- Job: hold down one side edge of the steel lid over the battery bay of a driverless forklift.
- Side wall: the part is fixed for good to its inner face, which is the datum.
- End walls: 421 mm apart, square to the side wall. The part's top must be level with their tops, so that the lid lies flat on all of them.
- Lid: 5 mm thick, with 6.6 mm holes for M6 x 16 screws. The holes lie 24 mm in from the side wall, 170.5 mm either side of the bay's middle.
- Load: a person leaning on the lid, 1,000 N at one screw.
- The lid comes off for service, and there is no reaching under it with a spanner.
- Dry indoor use; 200 a year.

With no access from below, the thread has to be in the part itself. A flat bar does this without any forming: S235, 40 x 12 mm, sawn to length, drilled and tapped in a jig, then welded to the side wall and painted. It is 419 mm long, 1 mm short at each end: a bar of the full 421 mm has no play between the end walls, and may not go in. The holes are measured from its middle, and a jig holds the bar by them for welding, since the lid's holes leave only 0.3 mm round a screw.

The M6 x 16 screw passes 5 mm of lid and leaves 11 mm in the thread, nearly two diameters, so 12 mm of bar uses all of it. The holes stand 4 mm inward of the bar's middle to meet the lid's, and 16 mm of steel remains beyond their centres.

Strength is no issue. If only 60 mm of bar carries the 1,000 N at 24 mm from the wall, the stress is 24,000 / 1,440 = 17 MPa.

The part in build123d (millimetres):

```python
"""Lid cleat. The origin is the middle of its underside; the side wall's inner face lies at y = -20, and +y points into the bay."""

from typing import NamedTuple
from build123d import *

Z = Vector(0, 0, 1)
WALL_T = 5
FRONT_X = 256
BULKHEAD_X = 682
BAY_X = FRONT_X + WALL_T
CLEAT = (40, 12)
PORT, PORT_THREAD = 16.66, 1.337  # G3/8
PITCH = {3: 0.5, 4: 0.7, 5: 0.8, 6: 1, 8: 1.25, 10: 1.5, 12: 1.75, 16: 2, PORT: PORT_THREAD}
TAP_DRILL = {3: 2.5, 4: 3.3, 5: 4.2, 6: 5, 8: 6.8, 10: 8.5, 12: 10.2, 16: 14, PORT: 15.25}
DRILL_POINT = 0.3  # 118 degrees: length of the point over the diameter


class Drilling(NamedTuple):
    """A hole from a point on the surface: full diameter d to depth, a thread to tap_depth (fine: its pitch), a countersink of diameter sink."""
    at: Vector
    along: Vector
    d: float
    depth: float
    tap: float = 0
    tap_depth: float = 0
    sink: float = 0
    reamed: bool = False
    fine: float = 0


def tapped(at, along, thread, depth):
    """A blind thread; the drill goes three pitches further."""
    return Drilling(Vector(at), along, TAP_DRILL[thread], depth + 3 * PITCH[thread], thread, depth)


def tapped_through(at, along, thread, wall):
    return tapped(at, along, thread, wall + 2 * PITCH[thread])


def hole_form(hole):
    mouth = [(0, -1), (hole.sink, -1), (hole.sink, 0), (hole.d, (hole.sink - hole.d) / 2)] if hole.sink else [(0, -1), (hole.tap or hole.d, -1)]
    thread = [(hole.tap, hole.tap_depth), (hole.d, hole.tap_depth)] if hole.tap else []
    profile = [*mouth, *thread, (hole.d, hole.depth), (0, hole.depth + DRILL_POINT * hole.d)]
    return Plane(hole.at, z_dir=hole.along) * Solid.revolve(Face(Wire.make_polygon([(d / 2, 0, z) for d, z in profile])), 360, Axis.Z)


def drill(holes):
    add([hole_form(hole) for hole in holes], mode=Mode.SUBTRACT)


BAY_L = BULKHEAD_X - BAY_X
END_PLAY = 1  # between the bar and each end wall
LID_SCREW_X = (BAY_X + CLEAT[0], BULKHEAD_X - CLEAT[0])
CLEAT_HOLES = [tapped_through((x - BAY_X - BAY_L / 2, 4, CLEAT[1]), -Z, 6, CLEAT[1]) for x in LID_SCREW_X]

with BuildPart() as part:
    Box(BAY_L - 2 * END_PLAY, *CLEAT, align=(Align.CENTER, Align.CENTER, Align.MIN))
    drill(CLEAT_HOLES)

result = part.part
```
